A servo motor with four M5 flange screws on a 70 mm circle sits on one side of a slotted plate and slides 3 mm to tension its belt; on the other side, in a pocket 62.6 x 59.6 mm and 7 mm deep with 5.3 mm corners, something must take all four screws and move with the motor. An M3 screw comes through the pocket's end wall on the motor's centre line, 3 mm above the pocket's floor, and draws the motor out against 240 N of belt load. The motor's pulley, up to 35 mm in diameter, passes through the middle when the motor is changed. In use its clamping collar turns there, with a screw head that reaches 18.2 mm from the motor's axis. The flange screws are tightened to 4 N m. Yearly need: 400, for indoor use.

One plate with four M5 threads replaces loose nuts that nobody could hold inside the pocket. It is 59 mm square: 0.3 mm of play on each side lets it slide but not turn, and lengthwise it has the motor's 3 mm.

At 6 mm thick it lies below the pocket's mouth and gives the M5 screws more than their own diameter of thread. It is mild steel because these threads are used again at each motor change. The M3 thread enters the edge at mid-thickness, 3 mm up, with 1.5 mm of steel above and below. 240 N on an M3 screw's stress area of 5 mm² is 48 MPa.

A 40 mm hole lets the 35 mm pulley through, clears the collar's turning screw head by 1.8 mm and leaves 9.5 mm of steel for the M3 thread. The outline is laser-cut, the threads are drilled and tapped in a jig, and nickel keeps rust off.

The part in build123d (millimetres):

```python
"""Motor nut plate."""

import math
from build123d import *

UP = (0, 0, 1)
FRONT = (1, 0, 0)
BELOW = (Align.CENTER, Align.CENTER, Align.MAX)


def grid(xs, ys, zs):
    return [(x, y, z) for x in xs for y in ys for z in zs]


def both(size, middle=0):
    return middle - size, middle + size


NUT_PLATE_W = 59
NUT_PLATE_R = 5
NUT_PLATE_T = 6
NUT_PLATE_HOLE = 40
MOTOR_PCD = 70
MOTOR_HOLE = MOTOR_PCD / 2 * math.sqrt(0.5)


def on(points, normal):
    """A place at each point of a face, with z out of the face."""
    return [Plane(origin=p, z_dir=normal).location for p in points]


def holes(points, normal, d, depth):
    with Locations(*on(points, normal)):
        Cylinder(d / 2, depth, align=BELOW, mode=Mode.SUBTRACT)


NUT_PLATE_HOLES = grid(both(MOTOR_HOLE), both(MOTOR_HOLE), [NUT_PLATE_T])
JACK_HOLE, JACK_THREAD = (NUT_PLATE_W / 2, 0, NUT_PLATE_T / 2), (NUT_PLATE_W - NUT_PLATE_HOLE) / 2

with BuildPart() as plate:
    with BuildSketch():
        RectangleRounded(NUT_PLATE_W, NUT_PLATE_W, NUT_PLATE_R)
        Circle(NUT_PLATE_HOLE / 2, mode=Mode.SUBTRACT)
    extrude(amount=NUT_PLATE_T)
    holes(NUT_PLATE_HOLES, UP, 5, NUT_PLATE_T)
    holes([JACK_HOLE], FRONT, 3, JACK_THREAD + 1)

result = plate.part
```
